- Where: between the suction duct and the blower of a floor robot.
- Job: stop air from leaking in between them, and keep the blower's hum out of the duct.
- Duct: a flat, level plate with a round 21 mm hole. The plate's nearest edge is 16.5 mm from the hole's centre.
- Blower: a flat floor, 2.1 mm above the plate, with a 21 mm inlet on the same axis. The floor reaches at least 27 mm from the axis.
- The blower stands on rubber mounts, so it moves a few tenths of a millimetre, and it is lowered from above after the seal is in place.
- Pressure: up to 4,000 Pa below the room's.
- Dry, filtered air.
- Quantity: 100,000 a year.

Anything stiff here would carry the blower's vibration past its rubber mounts, so the seal is soft foam. Its cells must be closed: squeezed this little, open-cell foam would let air through. A flat ring is enough, cut from self-adhesive sheet with a steel-rule die; a moulded rubber gasket would need a tool of its own and press harder.

The ring is 3 thick in a 2.1 gap. It is thus squeezed by 30%, and stays closed when the blower moves by a few tenths.

Its hole is 21.5, so a ring stuck on slightly off centre doesn't hang far into the 21 inlet. The outside is 33, as far as the plate reaches, which leaves a band 5.75 wide.

Suction pulls the ring inward with 0.004 MPa x π x 21.5 x 2.1 = 0.6 N. The adhesive face has 490 mm2, so it bears only about 0.001 MPa. The adhesive also keeps the ring in place while the blower is lowered onto it.

The model, in CadQuery:

```python
"""Blower seal."""

import cadquery as cq

BLOWER_SEAL_D = 33
BLOWER_SEAL_HOLE = 21.5

result = cq.Workplane("XY").circle(BLOWER_SEAL_D / 2).circle(BLOWER_SEAL_HOLE / 2).extrude(3)
```
